Our specimen vice is a channel that is open at its right end, so that the jaws can be slid in. This part closes that end and carries the right clamping screw.

Heights are from the vice's underside, sideways distances from its middle. The channel's end face is 114 mm wide and 25 mm high, with a floor 11 mm thick and side walls from 40 mm outwards. It has M4 threads at 47 mm either side, 18 mm up. Two 4 mm dowels stand out 5 mm at 47 mm either side, 5.5 mm up; their distance may be off by 0.04 mm. The clamping screw is M6, in the middle, 18 mm up. Its knob leaves 9 mm of room outside the end face when the jaw is fully in.

The screw pushes outwards with up to 600 N if the tip catches the specimen. The part comes off for cleaning and must return to the same place. One is needed a year.

It is a plain steel bar of 114 x 25 x 8 mm, milled to match the vice's outline. With 8 mm it stays inside the 9 mm of room and gives the M6 screw eight turns of thread.

The 600 N bend it between its two screws: 600 x 94 / 4 = 14,100 Nmm. At the threaded hole 19 mm of height remain, so the stress is about 70 MPa, low for C45. The M4 screws sit at the same height as the clamping screw, so the thrust doesn't tip the bar. Their heads are sunk 4.2 mm.

Two tight dowel holes would not accept a distance that is off by 0.04 mm. One dowel therefore enters a reamed hole, and the other a slot, 4.05 mm wide and 4.85 mm long, that lies along the line between them. It leaves 0.4 mm each way. Both are 5.5 mm deep, which keeps 2.5 mm of metal behind them. The outer edges are chamfered by 1 mm for the hands.

The model, in CadQuery:

```python
"""Vice end."""

import cadquery as cq

CLEARANCE = {2: 2.4, 3: 3.4, 4: 4.5, 5: 5.5, 6: 6.6, 8: 9}
COUNTERBORE = {3: 6, 4: 8, 5: 10, 6: 11}
DOWEL_D = 4
DOWEL_DEPTH = 5.5
DOWEL_SLIP = 4.05
DOWEL_SLOT = 0.8
DOWEL_LEAD_IN = 0.3
VICE_W = 114
VICE_H = 25
VICE_WALL = 8
VICE_FLOOR = 11
VICE_AXIS = 18
VICE_CHAMFER = 1
END_BAR_SCREW_Y = 47
END_BAR_SINK = 4.2


def hole_and_slot(body, first, second):
    """For a pair of dowels: the first locates in a hole, the second only clocks, in a slot that lies along the line between them."""
    hole = cq.Workplane("YZ", origin=first).circle(DOWEL_D / 2).extrude(DOWEL_DEPTH)
    hole_mouth = (
        cq.Workplane("YZ", origin=first)
        .circle(DOWEL_D / 2 + DOWEL_LEAD_IN)
        .extrude(DOWEL_LEAD_IN, taper=45)
    )
    slot = (
        cq.Workplane("YZ", origin=second)
        .slot2D(DOWEL_SLOT + DOWEL_SLIP, DOWEL_SLIP)
        .extrude(DOWEL_DEPTH)
    )
    mouth_d = DOWEL_SLIP + 2 * DOWEL_LEAD_IN
    slot_mouth = (
        cq.Workplane("YZ", origin=second)
        .slot2D(DOWEL_SLOT + mouth_d, mouth_d)
        .extrude(DOWEL_LEAD_IN, taper=45)
    )
    return body.cut(hole).cut(hole_mouth).cut(slot).cut(slot_mouth)


bar = (
    cq.Workplane("XY")
    .box(VICE_WALL, VICE_W, VICE_H, centered=(False, True, False))
    .faces(">X")
    .edges()
    .chamfer(VICE_CHAMFER)
    .copyWorkplane(cq.Workplane("YZ", origin=(VICE_WALL, 0, VICE_AXIS)))
    .hole(6)  # M6
    .pushPoints([(-END_BAR_SCREW_Y, 0), (END_BAR_SCREW_Y, 0)])
    .cboreHole(CLEARANCE[4], COUNTERBORE[4], END_BAR_SINK)
)
bar = hole_and_slot(
    bar,
    (0, -END_BAR_SCREW_Y, VICE_FLOOR / 2),
    (0, END_BAR_SCREW_Y, VICE_FLOOR / 2),
)

result = bar
```
